An atomiser on a crop-spraying drone flings liquid off a spinning disc to make drops. Design the disc. Heights are from its underside.

- It is carried by a knurled steel hub, 9 mm in diameter and 10 mm long, starting at the underside. A groove at the hub's mid-height is 2 mm wide and 7.6 mm in diameter.
- Liquid, 1 L/min, falls from a pipe that ends about 18 mm from the axis and 9 mm up.
- The fixed housing above ends in a skirt of 86 mm outside diameter, 8 mm up.
- Speed: 7,200 rpm at full flow, up to 20,000 rpm when dry.
- The liquid must leave evenly all round, in many fine threads.
- Pesticides and fertiliser solution; rinsed daily.
- Quantity: 2,400 a year.

Dry running at 20,000 rpm is the hard case. With a diameter of 98 mm the rim moves at 103 m/s, and a ring at that speed carries ρv² = 1,410 × 103² = 15 MPa. Acetal bears that easily, takes up little water and moulds sharp teeth. It is moulded round the steel hub, whose knurl and groove hold it.

The floor is 2.5 mm thick. Near the edge it rises by 1.5 mm, over a ramp 5 mm long, to a flat rim. The ramp doesn't hold the liquid back: it slopes at only 17°, and the spin drives the film up it. The liquid is spread all round because the floor turns under the pipe, 120 times a second at full flow. On the rim stand 72 teeth, 2.6 mm square and 6 mm high, with gaps of about 1.5 mm that divide the film into threads. At full speed each tooth pulls outward with 12 N, which bends its root with 12 MPa.

The ring of teeth stands outside the housing's skirt, about 3 mm clear of it, and overlaps it by 2 mm in height. Liquid from the pipe therefore cannot fly straight out over the top. A 15 mm boss surrounds the hub.

CAD program (FreeCAD, mm):

```python
"""Spray disc."""

import math

import FreeCAD as App
import Part
from FreeCAD import Vector

DISC_D = 98
DISC_T = 2.5
DISC_RIM = (3, 10)
DISC_TEETH = 72
DISC_HUB = (15, 10)
DISC_CORE_D, DISC_CORE_GROOVE = 9, (7.6, 2)  # a knurled steel hub is moulded in, so that the motor spindle's shoulder and the nut on its end clamp only metal


def turned(outline):
    """The solid that an outline of (radius, z) sweeps about z."""
    points = [Vector(r, 0, z) for r, z in outline]
    face = Part.Face(Part.makePolygon(points + points[:1]))
    return face.revolve(Vector(0, 0, 0), Vector(0, 0, 1), 360)


def disc_core():
    """The hub before it is bored; its groove keys it endwise."""
    r, (neck, width), middle = DISC_CORE_D / 2, DISC_CORE_GROOVE, DISC_HUB[1] / 2
    groove = [(r, middle - width / 2), (neck / 2, middle - width / 2), (neck / 2, middle + width / 2), (r, middle + width / 2)]
    return turned([(0, 0), (r, 0), *groove, (r, DISC_HUB[1]), (0, DISC_HUB[1])])


def rectangle(x, length, width, z):
    """A rectangular wire at height z, centred on (x, 0)."""
    a, b = length / 2, width / 2
    return Part.makePolygon([Vector(x - a, -b, z), Vector(x + a, -b, z), Vector(x + a, b, z), Vector(x - a, b, z), Vector(x - a, -b, z)])


rim = DISC_D / 2
disc = turned([(0, 0), (rim, 0), (rim - 0.1, DISC_T + 1.5), (rim - DISC_RIM[0], DISC_T + 1.5), (rim - DISC_RIM[0] - 5, DISC_T), (DISC_HUB[0] / 2 + 1, DISC_T),
               (DISC_HUB[0] / 2, DISC_T + 1), (DISC_HUB[0] / 2 - 0.2, DISC_HUB[1]), (0, DISC_HUB[1])])

# one tooth, with 1.5 degrees of draft on its four sides
middle = rim - DISC_RIM[0] / 2 - 0.1
length, width = DISC_RIM[0] - 0.4, 2.6
draft = (DISC_RIM[1] - DISC_T - 1.5) * math.tan(math.radians(1.5))
tooth = Part.makeLoft([rectangle(middle, length, width, DISC_T + 1.5),
                       rectangle(middle, length - 2 * draft, width - 2 * draft, DISC_RIM[1])], True, True)
teeth = [tooth.rotated(Vector(0, 0, 0), Vector(0, 0, 1), i * 360 / DISC_TEETH) for i in range(DISC_TEETH)]

disc = disc.multiFuse(teeth).removeSplitter()
disc = disc.cut(disc_core())

result = disc
Part.show(result)
```
